The lid of a pool robot must stay shut when the machine is tipped over, yet open with one finger from the handle's recess in front of it.

Datum: the latch's pivot axis, at mid-width; y to the rear, z up.

- The pivot is two 3 mm pins in a bracket on the lid; the bracket's outer faces are at x ±36.2.
- The deck's slot is 26 mm wide, from y -4.3 to 5.5. Its front edge is the catch; the deck's underside is at z -51.5.
- A coil spring, 6.3 mm outside and 4.9 inside, pushes forward with about 10 N at z -17. It is seated at y 9 and should be 18.5 mm long when shut.
- The lid's notch is 89 mm wide. Two pads at x ±32, y 17, z 15.7 stop the latch when shut; it may swing 5°.
- Behind the notch an island with round ends, 52 x 7.4 mm, stands on the lid at mid-width, y 12, up to z 17; the latch's loop goes round it.
- The lid pulls with up to 20 N.
- It must latch by itself when the lid is pushed down.
- Visible, in sun and chlorine; 30,000 a year.

It shows on the lid and lives in the sun, so it is moulded in ASA. Visible face, finger tab, loop and hook are one piece.

The hook, 24 mm wide and 2.5 thick, catches with 0.5 mm of play under the deck. Its barb laps the edge by 2.2 mm. At 52 mm below the pivot a 5° swing moves it 4.5 mm, so it comes free. The 20 N pull acts 5.4 mm ahead of the pivot and tries to open the latch with 108 N mm; the spring holds against it with 10 x 17 = 170. A ramp from barb to tip pushes the hook back as the lid comes down.

The tab is 86 mm wide, so a finger finds it without looking. A tapered peg behind it centres the spring. Two ears with 3.25 mm holes run on the pins outside the bracket. The loop on top rests on the pads, which sets the shut position.

CAD program (build123d, mm):

```python
"""Latch, drawn in its place on the robot: z = 0 is the pool's floor, and the pivot's axis, the brief's datum, is at y = -131, z = 257."""

import math
from build123d import *

WALL = 2.5
DRAFT = 0.6
PLAY = 0.25  # running clearance of moulded journals, on the diameter
PIN_D = 3
DECK_Z = 208
LATCH_HALF = 43.5
LATCH_TAB_Y = -143
LATCH_TAB_Z = 212
LATCH_FACE = [(-148.7, 247.3), (-139, 262), (-126.5, 274.8)]
LOOP_REAR, LOOP_T, LOOP_SLOT, LOOP_SLOT_Y = -103.5, 2.2, (54, 10), -118.5
LATCH_PIVOT = (-131, 257)
LATCH_LUG_X = 36.5
HOOK_HALF, HOOK_Y, HOOK_BARB, HOOK_PLAY = 12, -135, 2.5, 0.5
HOOK_LOW = 193
HOOK_TIP = (-132, -130.8)
SPRING_D = 6.3
SPRING_WIRE = 0.7
SPRING_Z = 240


def lean(height, angle=DRAFT):
    return abs(height) * math.tan(math.radians(angle))


def post(d, z0, z1, angle=DRAFT):
    """A round boss or cored hole, d across at z0, that narrows toward z1."""
    start = Plane((0, 0, z0), z_dir=(0, 0, z1 - z0))
    return Solid.make_cone(d / 2, d / 2 - lean(z1 - z0, angle), abs(z1 - z0), start) if angle else Solid.make_cylinder(d / 2, abs(z1 - z0), start)


def across(edges, x0, x1):
    """A side view, as points (y, z) or as edges in the plane x = 0, drawn out from x0 to x1."""
    wire = Wire(edges) if isinstance(edges[0], Edge) else Wire.make_polygon([(0, y, z) for y, z in edges])
    return Solid.extrude(Face(wire).moved(Pos(x0, 0, 0)), (x1 - x0, 0, 0))


def fin(points, t, start, toward, along="z"):
    """A rib about the plane x = 0 with the side view (y, z), t thick at start and thinner toward the other value of z (or y)."""
    half = lambda y, z: t / 2 - lean(1) * ((z if along == "z" else y) - start) * math.copysign(1, toward - start)
    faces = [Wire.make_polygon([(s * half(y, z), y, z) for y, z in points]) for s in (-1, 1)]
    return Solid.make_loft(faces, ruled=True)


def whole(half):
    """A list of points from the middle outward, with its mirror image in x."""
    return [(-p[0], *p[1:]) for p in half[:0:-1]] + list(half)


(y0, z0), (y1, z1), (y2, z2) = LATCH_FACE
back, catch = LATCH_TAB_Y + WALL, DECK_Z - WALL - HOOK_PLAY
with BuildPart() as latch:
    with BuildSketch(Plane.YZ):
        with BuildLine():
            ThreePointArc(*LATCH_FACE)
            Polyline((y2, z2), (y2 + 1.5, z2), (y2 + 1.5, z2 - LOOP_T), (y2 + 1, z2 - LOOP_T))
            ThreePointArc((y2 + 1, z2 - LOOP_T), (y1 + 2, z1 - 1.6), (y0 + 4.2, z0 + 2))
            Polyline((y0 + 4.2, z0 + 2), (back, z0 + 1.8), (back, z0 - 2), (LATCH_TAB_Y, z0 - 2), (y0, z0 - 0.6), (y0, z0))
        make_face()
    extrude(amount=LATCH_HALF, both=True)
    with BuildSketch(Plane.XZ.offset(-back)):  # the tab that the finger pushes
        with Locations((0, LATCH_TAB_Z)):
            Rectangle(2 * LATCH_HALF - 1, z0 - 1 - LATCH_TAB_Z, align=(Align.CENTER, Align.MIN))
        fillet(vertices().group_by(Axis.Y)[0], 7)
    extrude(amount=WALL)
    with BuildSketch(Plane.XY.offset(z2 - LOOP_T)):  # the loop on top of the lid
        with BuildLine():
            Spline(whole([(0, LOOP_REAR), (22, LOOP_REAR - 0.7), (36, LOOP_REAR - 6), (LATCH_HALF - 0.2, y2 + 1.2)]))
            Line((LATCH_HALF - 0.2, y2 + 1.2), (0.2 - LATCH_HALF, y2 + 1.2))
        make_face()
        with Locations((0, LOOP_SLOT_Y)):
            SlotOverall(*LOOP_SLOT, mode=Mode.SUBTRACT)
    extrude(amount=LOOP_T)
    add(across([(y2 + 1.5, z2 - LOOP_T), (y2 + 31.5, z2 - LOOP_T), (y2 + 31.5, z2 - LOOP_T + lean(30))], -LATCH_HALF, LATCH_HALF), mode=Mode.SUBTRACT)
    barb = [(HOOK_Y, catch), (HOOK_Y - HOOK_BARB, catch), (HOOK_Y - HOOK_BARB, catch - 0.8)]  # its ramp runs down to the tip
    hook = [(back, LATCH_TAB_Z), (HOOK_Y, LATCH_TAB_Z - 0.1), *barb, *[(y, HOOK_LOW) for y in HOOK_TIP], (HOOK_Y + WALL, catch - 1), (HOOK_Y + WALL, LATCH_TAB_Z + 2.8), (back, LATCH_TAB_Z + 3)]
    add(across(hook, -HOOK_HALF, HOOK_HALF))
    with BuildSketch(Plane.YZ):
        with Locations(LATCH_PIVOT):
            Circle(4)
            Polygon((0, -4), (0, 4), (-7, 4.2), (-12.5, -4.3), align=None)
            Circle((PIN_D + PLAY) / 2, mode=Mode.SUBTRACT)
    ear = extrude(amount=2, both=True, mode=Mode.PRIVATE) & fin([(y0, z0), (y2 + 1, z0), (y2 + 1, z2), (y0, z2)], 3, LATCH_PIVOT[0], y2, "y")
    with Locations((LATCH_LUG_X + 1.5, 0), (-LATCH_LUG_X - 1.5, 0)):
        add(ear)
    with Locations(Pos(0, back, SPRING_Z) * Rot(-90, 0, 0)):
        add(post(SPRING_D - 2 * SPRING_WIRE - 0.6, 0, 5, 2))

result = latch.part
```
